- A marker on the blade bar of a film slitter. It shows the operator where to set a knife for a common strip width.
- Bar: steel, 36 wide. Its top lies 18 above the bar's axis, with corners of radius 3, and its sides are flat down to 10 below the axis.
- Knife holders hang under the bar. Their tops lie 10.2 below the axis and stretch from 18 on one side to 46 on the other. On the long side each carries a razor blade, 38 x 19, on a screw 37 out from the axis and 22.5 below it. The blade is set at 45°, and its top corner stands 2.3 below the axis, 30 out. Holders and blades must slide past beneath the marker.
- It goes on, moves and comes off with the bar in place, and is locked with a hexagon key.
- It carries nothing but itself, yet must stay put when the bar is swung through 90° to change blades.
- Three on each machine: 90 a year.

The marker is a saddle that drops onto the bar from above, so nothing has to be taken off first. It is laser cut from 20 mm C45, tapped, tumbled to take off the sharp edges and blackened.

The leg with the screw ends 9 below the bar's axis, 1.2 above the holders' tops. On this side the holders end flush with the bar, so a longer leg would clear them too, but with only 0.5 beside it.

The blades need more room. The leg without the screw is on their side, and at its outer face, 28 from the axis, a blade stands up to 4.6 below the axis: it would run 4.4 into a leg as long as the other. So this leg ends level with the bar's axis. A blade's corners lie 21.2 from its screw, so however it is turned it stays 1.3 below the axis, and passes. The short leg still bears on the bar opposite the set screw, which sits 4 above the axis. The marker must always go on with the short leg on the blades' side. The inside is 36.5 wide, 0.5 more than the bar. An M6 set screw through one leg takes up that play and pulls the other leg against the bar's side. The leg is 9.5 thick there, so a screw 10 long ends flush with the outside.

The inner corners have a radius of 1 against the bar's 3, so the saddle sits flat on the top. It weighs about 0.17 kg, and one screw holds that in any position of the bar.

CAD program (build123d, mm):

```python
"""Bar rider. A clamp that marks a width setting on the blade bar."""

import math
from build123d import *

RIDER_W = 20


def length(span):
    return span[1] - span[0]


UP = (Align.CENTER, Align.CENTER, Align.MIN)


def outline(points):
    """A closed sketch through (x, y) or (x, y, corner radius)."""
    marks = []
    for before, here, after in zip(points[-1:] + points[:-1], points, points[1:] + points[:1]):
        at = Vector(*here[:2])
        if len(here) == 2:
            marks.append([at])
            continue
        a, b = (Vector(*before[:2]) - at).normalized(), (Vector(*after[:2]) - at).normalized()
        half = math.acos(a.dot(b)) / 2
        leg = here[2] / math.tan(half)
        marks.append([at + a * leg, at + (a + b).normalized() * (here[2] / math.sin(half) - here[2]), at + b * leg])
    with BuildSketch() as sketch:
        with BuildLine():
            for mark, following in zip(marks, marks[1:] + marks[:1]):
                if len(mark) == 3:
                    ThreePointArc(*mark)
                if (mark[-1] - following[0]).length > 1e-6:
                    Line(mark[-1], following[0])
        make_face()
    return sketch.sketch


def cross_drill(d, depth, way, points, mode=Mode.SUBTRACT):
    with Locations(*[Location(Plane(origin=p, z_dir=way)) for p in points]):
        Cylinder(d / 2, depth, align=UP, mode=mode)


def raised(sketch, z, mode=Mode.ADD):
    extrude(Plane.XY.offset(z[0]) * sketch, amount=length(z), dir=(0, 0, 1), mode=mode)


with BuildPart() as rider:
    raised(outline([(-28, -9), (-18.5, -9), (-18.5, 18, 1), (18, 18, 1), (18, 0), (28, 0), (28, 30, 6), (-28, 30, 6)]), (0, RIDER_W))  # the blades pass under the short leg
    cross_drill(6, 10, (1, 0, 0), [(-28, 4, RIDER_W / 2)])

result = rider.part
```
